This part carries a cart's driving wheel in two bearings and takes its torque from a gearhead. Distances run outward along the axle from the inner bearing's inboard face.

- Bearings 6005 (25 bore, 12 wide) at 0 and 15, with 3 mm spacers after each. The inner rings are 32 mm in outside diameter.
- Gearhead shaft: 15 mm diameter, from -29 to +6, with a 5 mm key from -20 to +5. The gearhead's pilot ends at -25.
- Housing bore inboard of the bearings: 37 mm.
- Wheel flange: 20 mm bore, from 30 to 47, driven by a 6 x 6 x 14 key.
- An M8 screw and a washer on the flange's outer face must clamp flange, spacers and inner rings together.
- Torque: 8 N m, 16 at peak, reversing. Wheel load: 400 N at 27, or 240 N there with 144 N sideways at the tread, 75 mm from the axis.
- Indoor dust. 400 a year.

Apart from the two keyways, everything is round about one axis, so this is a turned part in C45, which suits the keys and a ground bearing seat.

The inboard end is 31 mm in diameter and 24 long. It forms the shoulder for the first bearing, touches only the inner ring and clears the housing by 3 mm all round. The 25 mm journal is ground to k6. It stops 0.5 mm before the flange, and the nose stops 0.5 mm before the washer, so the screw clamps the stack and not the shaft.

The 15 mm socket is 35 deep and leaves 5 mm beyond the gearhead's shaft. Its keyway is broached into a 20.4 mm relief that takes the chips. The wall there is thinnest, 2.3 mm, yet 16 N m gives only 16,000 / 1,708 = 9 MPa.

The outer key seat is 3.5 deep. An M8 thread, 17 deep, closes the end.

The model, in OpenSCAD:

```openscad
// Hub shaft. The gearhead's shaft enters the socket at z = 0, 24 mm inboard of the inner bearing's inboard face; +z runs outward.
//
// Names that end in _Y are distances from the cart's middle.

$fn = 96;
eps = 0.01;

WHEEL_W = 40;
TRACK = 360;
WHEEL_Y = (TRACK - WHEEL_W) / 2;
MOTOR_SHAFT = 15;
BEARING = [25, 47, 12];
JOURNAL_D = BEARING[0] + 0.01;  // k6
SPACER_D = 31;
SPACER_T = 3;
BEARING_Y = 153;
OUTER_BEARING_Y = BEARING_Y + BEARING[2] + SPACER_T;
CIRCLIP_Y = OUTER_BEARING_Y + BEARING[2];
FLANGE_Y = CIRCLIP_Y + SPACER_T;
FLANGE_BORE = 20;
FLANGE_L = WHEEL_Y + WHEEL_W - FLANGE_Y;
SOCKET_L = 24;
SOCKET_BORE_L = 35;
SOCKET_KEY = [5, 9.8];  // DIN 6885 keyway 5: width, reach from the axis
SOCKET_DRILL = [14, 36];  // diameter and length of the core hole
SOCKET_RELIEF = [20.4, 3];  // diameter and length of the keyway's run-out
HUB_Y = BEARING_Y - SOCKET_L;
HUB_L = WHEEL_Y + WHEEL_W - 0.5 - HUB_Y;
JOURNAL_END = FLANGE_Y - 0.5 - HUB_Y;
KEY = [6, 6, 14];
KEY_DEPTH = 3.5;
KEY_Y = FLANGE_Y + FLANGE_L / 2 - 0.5;
HUB_TAP = [17, 21];
FIT = 0.03;  // play of a pilot in its bore
CHAMFER = 0.5;

module body() {
    spacer_r = SPACER_D / 2;
    journal_r = JOURNAL_D / 2;
    pilot_r = (FLANGE_BORE - FIT) / 2;
    rotate_extrude()
        polygon([
            [0, 0],
            [spacer_r - CHAMFER, 0],
            [spacer_r, CHAMFER],
            [spacer_r, SOCKET_L],
            [journal_r, SOCKET_L],
            [journal_r, JOURNAL_END - CHAMFER],
            [journal_r - CHAMFER, JOURNAL_END],
            [pilot_r, JOURNAL_END],
            [pilot_r, HUB_L - CHAMFER],
            [pilot_r - CHAMFER, HUB_L],
            [0, HUB_L]
        ]);
}

module socket() {
    translate([0, 0, -eps]) {
        cylinder(d = MOTOR_SHAFT, h = SOCKET_BORE_L + eps);
        cylinder(r1 = MOTOR_SHAFT / 2 + CHAMFER + eps, r2 = MOTOR_SHAFT / 2, h = CHAMFER + eps);
        cylinder(d = SOCKET_DRILL[0], h = SOCKET_DRILL[1] + eps);
        translate([0, -SOCKET_KEY[0] / 2, 0])
            cube([SOCKET_KEY[1], SOCKET_KEY[0], SOCKET_BORE_L + eps]);
    }
    // chip room for the broach
    translate([0, 0, SOCKET_BORE_L - SOCKET_RELIEF[1]])
        cylinder(d = SOCKET_RELIEF[0], h = SOCKET_RELIEF[1]);
}

module key_slot() {
    translate([FLANGE_BORE / 2 - KEY_DEPTH, 0, KEY_Y - HUB_Y])
        rotate([0, 90, 0])
            linear_extrude(KEY_DEPTH + eps)
                hull()
                    for (side = [-1, 1])
                        translate([side * (KEY[2] - KEY[0]) / 2, 0])
                            circle(d = KEY[0]);
}

module hub_tap() {
    translate([0, 0, HUB_L - HUB_TAP[0]])
        cylinder(d = 8, h = HUB_TAP[0] + eps);
    translate([0, 0, HUB_L - HUB_TAP[1]])
        cylinder(d = 6.8, h = HUB_TAP[1] + eps);
}

difference() {
    body();
    socket();
    key_slot();
    hub_tap();
}
```
